- Spreads the load of one levelling foot into the thin floor of a battery cabinet.
- Datum: the foot's upright axis.
- Above: the floor, 2 mm sheet, with a 13.5 mm hole on the axis.
- Below: a threaded boss, 22 mm across, with a 17 mm spigot that is to be located here. 
- Outboard, 11.8 mm from the axis: the flat face of a lengthwise steel bar, which reaches to 2 mm below the floor.
- Inboard, 57 mm from the axis: the edge of a stiffening channel.
- Load: 2.1 kN upward. That is 88% of the 242 kg cabinet, on the lower foot at a sideways tilt of 10 degrees. The tilt adds about 360 N inboard at the sole, 90 mm below this part.
- Dry indoor air.
- Two in each cabinet, 1,200 a year.

The boss would dent a 2 mm floor, so a thick plate has to carry its push to stiffer members on both sides. It is 67.8 mm long: one end meets the bar, the other stops 1 mm short of the channel. It is 50 mm wide.

The thickness follows from bending. Taken alone, as a beam held at its ends, the plate sees 2,100 x 56 x 11.8 / 67.8 = 20.5 Nm at the foot. Across the hole it has (50 - 17.3) x 6² / 6 = 196 mm³, so 6 mm gives 104 MPa. The side force adds up to 360 x 90 = 32 Nm, which brings the plate alone to the yield of S235. It relies on the floor welded above it, and needs a load test.

The hole is 17.3 mm, 0.3 mm over the spigot, so the boss drops in and stands in place for welding. The plate is laser-cut and tumbled, and goes to the welder bare, as zinc in the joints would give off fumes and make the welds porous. It is zinc-plated with the frame after welding.

The model, in build123d:

```python
"""Foot bridge. Doubler under the deck from the keel to a side bar; it spreads a foot's load."""

from build123d import *

WIDTH = 250
HALF = WIDTH / 2
BODY_BOTTOM = 93
SKIN_T = 1.2
DECK_T = 2
INNER = HALF - SKIN_T
SIDE_BAR_T = 4
KEEL_W = 68
KEEL_BRIM = 15
CASTOR_H = 87
FOOT_X = 106
BOSS_SPIGOT = 17
DOUBLER_T = BODY_BOTTOM - CASTOR_H
BRIDGE_XS, BRIDGE_W, BRIDGE_R = (KEEL_W / 2 + KEEL_BRIM + 1, INNER - DECK_T - SIDE_BAR_T), 50, 3
UP = (0, 0, 1)


def span(size, middle=0):
    return middle - size / 2, middle + size / 2


def outline(points, radii=None):
    """A closed sketch through points; radii: corner number to radius."""
    with BuildSketch() as sketch:
        with BuildLine():
            Polyline(*points, close=True)
        make_face()
        for corner, radius in (radii or {}).items():
            fillet(sketch.vertices().sort_by_distance((*points[corner], 0))[0], radius)
    return sketch.sketch


def along_z(sketch, z0, z1, mode=Mode.ADD):
    """Extrudes a sketch drawn in (x, y)."""
    extrude(Plane.XY.offset(z0) * sketch, z1 - z0, dir=UP, mode=mode)


def rounded_plate(us, vs, radius):
    return outline([(us[0], vs[0]), (us[1], vs[0]), (us[1], vs[1]), (us[0], vs[1])], dict.fromkeys(range(4), radius))


with BuildPart() as bridge:
    along_z(rounded_plate([x - FOOT_X for x in BRIDGE_XS], span(BRIDGE_W), BRIDGE_R), 0, DOUBLER_T)
    Hole(BOSS_SPIGOT / 2 + 0.15)

result = bridge.part
```
